We need the driven gear on the rear axle of a small radio-controlled kart, 200 a year.

It meshes with a 20-tooth plastic spur gear: module 0.55, 20° pressure angle, profile shift −0.4, on 8.5 mm centres. That gear turns at 730 rpm and can stall at 0.056 N m. The axle must reach at least 1,200 rpm.

Lengths run along the axle from the motor side of the motor's mounting plate. The plate fills 0 to 3.1 mm and has a 6.6 mm hole round the axle. A retainer covers 3.1 to 4.5 mm: a low bar whose top lies 1.7 mm below the axle's centre, with a hollow of 3.9 mm radius about that centre. A like bar on the motor side covers −2.8 to 0 mm. The mating teeth run from 4.0 to 7.8 mm. The axle is 2 mm, with a flat notch 0.4 mm deep centred at 1.55 mm. An M2 × 2 grub screw reaches it through an opening in the plate. The gear goes on from the toothed side.

The speed allows 12 teeth at most. With 11, the standard centres are 8.525 mm, and a shift of +0.35 against the mate's −0.4 closes them to 8.5. The same shift thickens the roots of so small a gear.

The teeth are 3.8 mm wide and overlap the mate by 3.6 mm. The stall pushes with 10.2 N, about 26 MPa at a root by a cautious estimate, which PLA should stand. Their tips are 7.3 mm across and clear the retainer.

The notch lies inside the plate, so the hub does too: 5.8 mm in diameter in the 6.6 mm hole, with a 1.6 mm cross hole in which the grub screw forms its thread.

It prints on its teeth, hub up, so every layer holds the whole tooth outline. The hub starts just inside the root circle and widens at 45°, which needs no support. The bore is drilled to 2.05 mm so that the gear runs true.

The part in CadQuery (millimetres):

```python
"""Axle gear. Z runs along the axle, away from the motor; z = 0 is the teeth's inner face, 3.8 mm from the motor side of the mounting plate. The hub, with its M2 grub screw, points to -Z and runs inside that plate."""

import math
import cadquery as cq

PLAY = 0.2
GRUB_PILOT_D = 1.6
MODULE = 0.55
AXLE_TEETH = 11
BACKLASH = 0.1
THINNED = BACKLASH / 2 / MODULE
AXLE_TOOTH = dict(shift=0.35, addendum=0.75, dedendum=1.35)
GEAR_X, GEAR_W = 14.5, 3.8
AXLE_GEAR_X, AXLE_GEAR_BORE = GEAR_X - PLAY, 2.05
MOTOR_X = 10.5
MOTOR_MOUNT_T = 3.1
GEAR_HUB_D, GEAR_GRUB_X = 5.8, MOTOR_X + MOTOR_MOUNT_T / 2


def polar(radius, degrees):
    return (radius * math.cos(math.radians(degrees)), radius * math.sin(math.radians(degrees)))


def gear_outline(module, teeth, turn, thinned, addendum, dedendum=1.3, shift=0):
    """Involute teeth of 20 degrees with round roots; the first tooth points along turn. The other sizes are in modules."""
    pressure, pitch_r = math.radians(20), module * teeth / 2
    base_r, tip_r, root_r = pitch_r * math.cos(pressure), pitch_r + module * (addendum + shift), pitch_r - module * (dedendum - shift)
    involute = lambda a: math.tan(a) - a
    half = lambda r: math.degrees((math.pi / 2 + 2 * shift * math.tan(pressure) - thinned) / teeth + involute(pressure) - involute(math.acos(min(base_r / r, 1))))
    start_r = max(base_r, root_r)
    middle_r = (2 * start_r + tip_r) / 3
    step = 360 / teeth
    wire = cq.Workplane("XY").moveTo(*polar(start_r, turn - half(start_r)))
    for k in range(teeth):
        middle = turn + k * step
        wire = (
            wire.threePointArc(polar(middle_r, middle - half(middle_r)), polar(tip_r, middle - half(tip_r)))
            .lineTo(*polar(tip_r, middle + half(tip_r)))
            .threePointArc(polar(middle_r, middle + half(middle_r)), polar(start_r, middle + half(start_r)))
            .threePointArc(polar(root_r, middle + step / 2), polar(start_r, middle + step - half(start_r)))
        )
    return wire.close()


hub_l, neck = AXLE_GEAR_X - MOTOR_X + 0.2, 0.45
hub = (
    cq.Workplane("XZ")
    .polyline([(0, 0), (GEAR_HUB_D / 2 - neck, 0), (GEAR_HUB_D / 2, -neck), (GEAR_HUB_D / 2, -hub_l), (0, -hub_l)])
    .close()
    .revolve(360, (0, 0, 0), (0, 1, 0))
)
bore = cq.Workplane("XY", origin=(0, 0, -hub_l)).circle(AXLE_GEAR_BORE / 2).extrude(hub_l + GEAR_W)
grub = cq.Workplane("XZ", origin=(0, 0, GEAR_GRUB_X - AXLE_GEAR_X)).circle(GRUB_PILOT_D / 2).extrude(GEAR_HUB_D)

result = (
    gear_outline(MODULE, AXLE_TEETH, 90, THINNED, **AXLE_TOOTH)
    .extrude(GEAR_W)
    .union(hub)
    .cut(bore)
    .cut(grub)
)
```
